A fan guard on an outdoor washing machine is held by short arms that stand out from the frame's posts.

- The post's front face is the datum. The post is a 30 mm wide steel tube.
- The back of the guard's rim is 204 mm in front of it.
- A 6 mm thick threaded cap shuts the arm's outer end. The rim's lug, 22 mm wide, is screwed to it with one M6 screw.
- Someone may push the parked machine by the guard: allow 300 N sideways at the rim on one arm.
- The arm lies level and gets wet; water must not stay inside.

160 are needed a year.

With 160 short arms a year, a plain sawn length of tube is the cheapest useful shape. I take S235 square tube of 25 x 25 x 2. It covers the 22 mm lug, and on the 30 mm post it leaves 2.5 mm each side for the weld.

The length follows from the neighbours: 204 - 6 = 198 mm. A push of 300 N at the rim gives 300 × 204 = 61 N m at the post. With about 1,190 mm³ of section that is 51 MPa, so the lighter tube is enough.

Welding shuts both ends, so the arm needs a vent. One 4 mm hole goes through the lower wall, 25 mm from the post. It lets hot gas out during welding and water out afterwards. The arm is coated together with the frame.

The part in CadQuery (millimetres):

```python
"""Fan arm."""

import cadquery as cq

TUBE = 30
ARM_TUBE = 25
TUBE_WALL = 2
HALF_TUBE = TUBE / 2
VENT = 4  # in every tube that welding shuts
POST_X = 340
FRONT_X = POST_X + HALF_TUBE
FAN_CAP_T = 6
FAN_FACE_X = 487
GUARD_RIM_Z = 72
FAN_ARM_LENGTH = FAN_FACE_X + GUARD_RIM_Z - FAN_CAP_T - FRONT_X


def rounded_bar(start, end, size, radius):
    return (
        cq.Workplane("YZ", origin=(start, 0, 0))
        .rect(size, size)
        .extrude(end - start)
        .edges("|X")
        .fillet(radius)
    )


def square_tube(start, end, size=TUBE, wall=TUBE_WALL, vent=None):
    """Square tube along x; the vent goes through its -z wall."""
    tube = rounded_bar(start, end, size, 2 * wall).cut(
        rounded_bar(start, end, size - 2 * wall, wall)
    )
    if vent is not None:
        tube = tube.cut(
            cq.Workplane("XY", origin=(vent, 0, 0)).circle(VENT / 2).extrude(-size)
        )
    return tube


arm = square_tube(0, FAN_ARM_LENGTH, ARM_TUBE, vent=ARM_TUBE)

result = arm
```
